An inverted-L carrier hangs a lift in front of a travelling table, and this side piece stiffens its corner. The datum is where the table's top meets the plane of the lift's back. A horizontal plate, 15 thick, lies on the table from 15 to 265 behind the datum. A vertical plate, 15 thick, ends at that plane and runs from 15 above the datum to 660 below. M6 threads in their side edges lie 7.5 up at 75, 140 and 205 back, and 7.5 back at 39, 163, 287, 411 and 535 down. The lift's 65 kg act 390 in front, half on this side: 125 N m. A stop block for the line's shock absorbers mounts outside with two M5 threads, 23 back, 150 and 216 down, and pushes inward. Keep within 170 above the table and 40 behind the datum below it. 24 a year.

The corner carries 125 N m, so the rib is one piece around it, without a joint. It is cut by laser from 15 mm 6061 plate, then trimmed and counterbored on a router.

Above the table it is 85 high at the corner, which gives 125,000/18,060 = 7 MPa, or about 10 at a screw hole. Towards the rear the table carries the plate, so the top slopes down to 25. The leg below is 30 deep. Its weakest section is at the first screw, where about 100 MPa remain if the vertical plate helps with nothing; the alloy yields at about 276. A 10 mm radius eases the inner corner. Just under the table's top it reaches 30 + 10 = 40 behind the datum, which is the limit; a radius of 25 would reach 55, 15 past it. The leg bears 125,000/2,250 = 56 MPa there, and even half as much again stays below the 100 at the screw.

Eight M6 screws are sunk from outside, so the stop block can lie flat over them. Two 5.5 mm holes take its screws from the inside.

The model, in build123d:

```python
"""Far rib."""

import math
from build123d import *

RIGHT = (1, 0, 0)
FAR = (0, 1, 0)
NEAR = (0, -1, 0)
CUT = Mode.SUBTRACT


def both(half, middle=0):
    return (middle - half, middle + half)


def grid(us, vs):
    return [(u, v) for u in us for v in vs]


CLEAR = {3: 3.4, 4: 4.5, 5: 5.5, 6: 6.6, 8: 9}
COUNTERBORE = {4: 8.2, 5: 9.5, 6: 11, 8: 14.5}
SINK = {4: 4.5, 5: 8, 6: 7, 8: 9}
PLATE = 15
TRACK_Z = 697
LIFT_X = -390
GUIDE_H = 30
TRACK_SEAT_Z = 18
SADDLE_Z = TRACK_SEAT_Z + GUIDE_H
SADDLE_H = 64
TABLE_Z = SADDLE_Z + SADDLE_H
CARRIER_FOOT, CARRIER_TOP, CARRIER_NOSE, CARRIER_LEG = 164, 909, -655, 30
CARRIER_Z = TRACK_Z + TABLE_Z + PLATE
RIB_FLAT, RIB_NOSE, RIB_FILLET = 95, 25, 10
RIB_TOP_BOLTS, RIB_LEG_BOLTS = (-595, -530, -465), range(289, 786, 124)
STRIKER_AT = (-413, 641)
STRIKER_BOLTS = grid((0,), both(33))


def on_y(y, points):
    return [(u, y, v) for u, v in points]


def shifted(points, du=0, dv=0):
    return [(u + du, v + dv) for u, v in points]


def facing(at, way, across=None):
    """A place whose z axis points along way."""
    return Plane(origin=at, x_dir=across or (FAR if way[0] else RIGHT), z_dir=way).location


def rounds(points, way, d, length, mode=Mode.ADD):
    with Locations(*(facing(p, way) for p in points)):
        Cylinder(d / 2, length, align=(Align.CENTER, Align.CENTER, Align.MIN), mode=mode)


def coned(points, way, d, angle=90):
    with Locations(*(facing(p, way) for p in points)):
        Cone(d / 2, 0, d / 2 / math.tan(math.radians(angle / 2)), align=(Align.CENTER, Align.CENTER, Align.MIN), mode=CUT)


def drilled(points, way, d, depth, blind=False):
    rounds(points, way, d, depth, CUT)
    if blind:
        coned([Vector(p) + Vector(way) * depth for p in points], way, d, 118)


def counterbored(points, way, m, through, sink=None):
    drilled(points, way, CLEAR[m], through)
    drilled(points, way, COUNTERBORE[m], sink or SINK[m])


RIB_BOLTS = [*grid(RIB_TOP_BOLTS, (CARRIER_Z + PLATE / 2,)), *grid((LIFT_X - PLATE / 2,), RIB_LEG_BOLTS)]


def carrier_rib():
    """The near rib; its origin is the corner between the lift's back and the table's top."""
    foot, top, nose = CARRIER_FOOT - CARRIER_Z, CARRIER_TOP - CARRIER_Z, CARRIER_NOSE - LIFT_X
    with BuildPart() as rib:
        with BuildSketch(Plane.XZ) as outline:
            Polygon((0, foot), (0, top), (-RIB_FLAT, top), (nose, RIB_NOSE), (nose, 0), (-CARRIER_LEG, 0), (-CARRIER_LEG, foot + PLATE), (-PLATE, foot), align=None)
            fillet(outline.vertices().sort_by_distance((-CARRIER_LEG, 0, 0))[0], RIB_FILLET)
        extrude(amount=PLATE)
        counterbored(on_y(-PLATE, shifted(RIB_BOLTS, -LIFT_X, -CARRIER_Z)), FAR, 6, PLATE)
        drilled(on_y(0, shifted(STRIKER_BOLTS, STRIKER_AT[0] - LIFT_X, STRIKER_AT[1] - CARRIER_Z)), NEAR, CLEAR[5], PLATE)
    return rib.part


result = mirror(carrier_rib(), Plane.XZ)
```
